Design the corner piece that carries a robot's forearm on its elbow joint. The datum is the piece's face toward the joint, square to the elbow axis.

- Joint side: a Ø103.95 spigot reaches 10.5 mm in. It has 18 evenly spaced radial M4 threads, 5 mm from the datum, and a Ø4 radial pin between two of them on the forearm's side, 4.5 mm proud. A rubber ring needs a Ø116 seat, 10 mm long.
- Forearm side: a tube, Ø88 outside and Ø78 inside, starts 70 mm from the elbow axis. Its centre line is square to that axis and 69 mm from the datum. Its end face has two Ø2 holes, opposite each other on an 83 mm circle, on a line square to both axes.
- A plug, 6 mm high within Ø90, hangs from the spigot's end. Its leads go on into the tube.
- Load: 600 N m in any direction in a hard stop.
- 200 a year, in splashing water.

A hollow quarter turn can't be bored or milled from outside, and 200 a year doesn't carry a die. So it is sand cast in A356-T6 around a core, and only the two ends are machined.

The outside tapers from Ø118 at the joint to Ø88 at the tube. The wall is 5 mm in the middle of the bend and grows to about 10 mm at both ends, where socket and shoulder are cut.

The joint's end is a Ø104 socket, 10.5 deep, with 18 countersunk holes and a slot for the pin. Behind it a Ø99 room takes the plug.

Toward the forearm a Ø77.5 spigot runs 30 mm into the tube. The 0.5 mm of play is for a gap-filling epoxy, so the tube needs no boring. 600 N m of twist shears the bond with 2.1 MPa. Bending is harder on it: 600 N m / (π × 38.75² × 30 mm³) = 4.2 MPa at most, which such an epoxy still bears. The spigot, bored Ø68, sees 600 N m / 18 600 mm³ = 32 MPa. The weakest section is the middle of the bend, about Ø104 with its 5 mm wall. As a straight tube it would see 600 N m / 36 700 mm³ = 16 MPa, but a bend flattens under load. The factor for pipe elbows, 1.95 / h^(2/3) with h = 5 × 65 / 49.5² = 0.13, makes that up to 7.5 times as much, about 120 MPa; the thick ends keep the bend rounder and the stress lower. Sand-cast A356-T6 yields at about 165 MPa, so it holds. Two Ø2 holes in its shoulder take the aligning pins.

The model, in CadQuery:

```python
"""Elbow adapter."""

import math
import cadquery as cq

ELBOW_DROP = 69  # the elbow adapter's face to the forearm's centre line
ELBOW_REACH = 70  # the elbow axis to the root of the forearm tube
NECK = 10  # length of the seat of a seam ring
RING_SEAT = 2
SOCKET_DEPTH = 10.5
SOCKET_LEDGE = 2.5
SEAM_SCREW_AT = 5  # from the socket's face
SEAM_SCREW = (4, 12)  # countersunk
SEAM_SINK = 0.25  # head below the neck
SEAM_PIN = (4, 10)
SEAM_NOTCH = (SEAM_PIN[0] + 0.02, 7.5)  # for that pin, in the socket's wall: width, depth
EDGE = 0.4  # lead-in chamfer of turned edges
PORT_STEP = 1  # a port's radius is this much under its barrel's
FORE_TUBE_D = 88
TUBE_WALL = 5
TUBE_LAP, TUBE_BOND = 30, 0.5  # the ends are bonded into the bore as it is drawn, with a gap-filling epoxy; its faces and two pins align them
TUBE_PIN, TUBE_PIN_L = 2, 10  # a round dowel locates each end, and a diamond pin opposite clocks it
ELBOW_WALL = 5
CLEAR = {4: 4.5}
REAM_STOCK, REAM_SHORT = 0.2, 0.5
SUNK_HEAD = 2.24  # times the thread, ISO 10642

# the medium joint
D = 120  # barrel
SOCKET = 104
SEAM_SCREWS = 18
neck = D - 2 * RING_SEAT
chamber = SOCKET - 2 * SOCKET_LEDGE


def sin(degrees):
    return math.sin(math.radians(degrees))


def cos(degrees):
    return math.cos(math.radians(degrees))


def tan(degrees):
    return math.tan(math.radians(degrees))


def reamed(d, depth):
    """A blind dowel hole back from x = 0, with its pilot hole under it."""
    drill, deep = d - REAM_STOCK, depth + REAM_SHORT
    return (
        cq.Workplane("XY")
        .polyline([
            (-deep - drill / 2 / tan(70), 0),
            (-deep, drill / 2),
            (-depth, drill / 2),
            (-depth, d / 2),
            (0, d / 2),
            (0, 0),
        ])
        .close()
        .revolve(360, (0, 0, 0), (1, 0, 0))
    )


def socket_bore():
    """The bore of the socket, whose face is z = 0, with its lead-in chamfer."""
    r = SOCKET / 2
    return (
        cq.Workplane("XZ")
        .polyline([(0, -SOCKET_DEPTH), (r, -SOCKET_DEPTH), (r, -EDGE), (r + EDGE, 0), (0, 0)])
        .close()
        .revolve(360, (0, 0, 0), (0, 1, 0))
    )


def seam_holes():
    """The radial countersunk holes of the seam."""
    m, head = SEAM_SCREW[0], SUNK_HEAD * SEAM_SCREW[0]
    hole = (
        cq.Workplane("XY")
        .polyline([
            (-8, 0),
            (-8, CLEAR[m] / 2),
            ((CLEAR[m] - head) / 2, CLEAR[m] / 2),
            (1, head / 2 + 1),
            (1, 0),
        ])
        .close()
        .revolve(360, (0, 0, 0), (1, 0, 0))
        .translate((0, 0, -SEAM_SCREW_AT))
        .val()
    )
    return (
        cq.Workplane("XY")
        .polarArray(neck / 2 - SEAM_SINK, 180 / SEAM_SCREWS, 360, SEAM_SCREWS)
        .eachpoint(lambda loc: hole.moved(loc))
    )


TUBE_BORE = FORE_TUBE_D - 2 * TUBE_WALL
FOREARM_ROOT = (ELBOW_REACH, 0, -ELBOW_DROP)
ELBOW_BORE = TUBE_BORE - 2 * ELBOW_WALL


def elbow_bend(hollow=False):
    """The quarter turn from the elbow's neck to the forearm, through circles that swing round its throat."""
    big, small, rings = D / 2 - PORT_STEP, FORE_TUBE_D / 2, []
    for k in range(7):
        t = k * 90 / 6
        throat, back = (
            cq.Vector(
                ELBOW_REACH - (ELBOW_REACH - s * big) * cos(t),
                0,
                -NECK - (ELBOW_DROP - s * small - NECK) * sin(t),
            )
            for s in (1, -1)
        )
        across = (throat - back).normalized()
        ends = (big - chamber / 2) * (1 - k / 6) + (small - ELBOW_BORE / 2) * k / 6
        wall = ends - (ends - ELBOW_WALL) * sin(2 * t) ** 2 if hollow else 0
        plane = cq.Plane(
            origin=(throat + back) * 0.5,
            xDir=across,
            normal=across.cross(cq.Vector(0, 1, 0)),
        )
        rings.append(cq.Workplane(plane).circle((throat - back).Length / 2 - wall).val())
    return cq.Workplane(obj=cq.Solid.makeLoft(rings))


lap = TUBE_BORE - TUBE_BOND
spigot = (
    cq.Workplane("YZ", origin=FOREARM_ROOT)
    .circle(lap / 2)
    .extrude(TUBE_LAP)
    .faces(">X")
    .chamfer(0.5)
)
spigot_bore = cq.Workplane("YZ", origin=FOREARM_ROOT).circle(ELBOW_BORE / 2).extrude(TUBE_LAP)
notch = cq.Workplane("XY").box(D / 2, *SEAM_NOTCH).translate((D / 4, 0, -SEAM_NOTCH[1] / 2))

elbow = (
    elbow_bend()
    .union(cq.Workplane("XY").circle(neck / 2).extrude(-NECK))
    .union(spigot)
    .cut(spigot_bore)
    .cut(elbow_bend(hollow=True))
    .cut(socket_bore())
    .cut(notch)
    .cut(seam_holes())
)

# the round dowel that centres the bonded end and the diamond pin that clocks it, in the middle of the tube's wall
for side in (1, -1):
    pin_at = (ELBOW_REACH, side * (FORE_TUBE_D - TUBE_WALL) / 2, -ELBOW_DROP)
    elbow = elbow.cut(reamed(TUBE_PIN, TUBE_PIN_L / 2).translate(pin_at))

result = elbow
```
